Small DC motors drive the wheels and brushes of a floor robot through closed, greased gear trains. Design the first gear, which sits on the motor's shaft. Heights are from the gearbox floor, where the shaft comes through.

- Shaft: 2.0 mm diameter, with a flat 0.5 mm from its axis, ending at 3.3 mm.
- Mating gear: acetal, 35 teeth, module 0.5, pressure angle 20 degrees, profile shift -0.3. Its axis is 11.75 mm away and its teeth stand from 0.5 to 2.9 mm.
- Backlash: 0.1 mm, half of it taken from each gear.
- A fixed post, about 2.8 mm across at its tip, faces the shaft's end at 3.7 mm.
- Torque: 2.5 mN m running, 9 mN m at stall, at about 5,500 rpm and in both directions.
- It must be quiet in a living room.
- Four go into each robot, so 400,000 a year.

The centre distance sets the tooth count: 2 x 11.75 / 0.5 - 35 = 12. Twelve standard teeth would be undercut at the root, so I shift the profile by +0.3. That also matches the wheel's -0.3 and keeps the centre distance.

At stall the tooth force is 9 / 3 = 3 N. Over 2.4 mm of face that is about 8 MPa, so moulded acetal is strong enough, and it runs more quietly than metal.

The bore is 1.94 mm with its flat 0.47 mm from the axis, a light press on the shaft, and the flat carries the torque. About 1.5 mm of wall remains between bore and tooth root.

The pinion is 2.9 mm long and stands from 0.2 to 3.1 mm, so it overlaps the wheel at both ends. If it creeps along the shaft, the post stops it after 0.6 mm, with 2.1 mm of tooth still in mesh.

The model, in OpenSCAD:

```openscad
// Motor pinion. Pressed on the shaft, whose flat drives it; a post in the cover keeps it from walking off.
//
// z = 0 is the pinion's lower end, 0.2 mm above the gearbox floor. ARM_FLOOR and PINION_Z count from the motor's face, 1.5 mm below that floor.

$fn = 96;
eps = 0.01;

ARM_FLOOR = 1.5;
FINE = [0.5, 12, 35];
SHIFT = 0.3;
BACKLASH = 0.1;

function polar(radius, angle) = radius * [cos(angle), sin(angle)];

// Points of the arc from a through b to c, less than half a turn.
function arc(a, b, c, steps = 12) =
    let (
        u = b - a,
        v = c - a,
        centre = a + [v.y * (u * u) - u.y * (v * v), u.x * (v * v) - v.x * (u * u)] / (2 * cross(u, v)),
        p = a - centre,
        q = c - centre,
        sweep = atan2(cross(p, q), p * q)
    )
    [for (i = [0:steps])
        let (t = sweep * i / steps)
        centre + [p.x * cos(t) - p.y * sin(t), p.x * sin(t) + p.y * cos(t)]];

// Outline of an involute gear with a tooth on +x.
module teeth(size, count, shift) {
    pitch = size * count / 2;
    base = pitch * cos(20);
    tip = pitch + size * (1 + shift);
    root = pitch - size * (1.25 - shift);
    start = max(base, root);
    middle_r = (start + tip) / 2;

    function roll(r) = let (a = acos(min(base / r, 1))) tan(a) * 180 / PI - a;
    function half(r) =
        (size * (PI / 2 + 2 * shift * tan(20)) - BACKLASH / 2) / (2 * pitch) * 180 / PI
        + roll(pitch) - roll(r);

    polygon([
        for (k = [0:count - 1])
            let (middle = 360 * k / count)
            each [
                if (start > root) polar(root, middle - half(start)),
                each arc(polar(start, middle - half(start)),
                         polar(middle_r, middle - half(middle_r)),
                         polar(tip, middle - half(tip))),
                each arc(polar(tip, middle + half(tip)),
                         polar(middle_r, middle + half(middle_r)),
                         polar(start, middle + half(start))),
                if (start > root) polar(root, middle + half(start))
            ]
    ]);
}

PINION_Z = [ARM_FLOOR + 0.2, ARM_FLOOR + 3.1];
SHAFT_D = 2;
SHAFT_FLAT = 1.5;

// Section of a motor's shaft at its flat.
module flatted(play) {
    difference() {
        circle(d = SHAFT_D + play);
        translate([SHAFT_FLAT - (SHAFT_D - play) / 2, -SHAFT_D])
            square([SHAFT_D, 2 * SHAFT_D]);
    }
}

linear_extrude(PINION_Z[1] - PINION_Z[0])
    difference() {
        teeth(FINE[0], FINE[1], SHIFT);
        flatted(-0.06);
    }
```
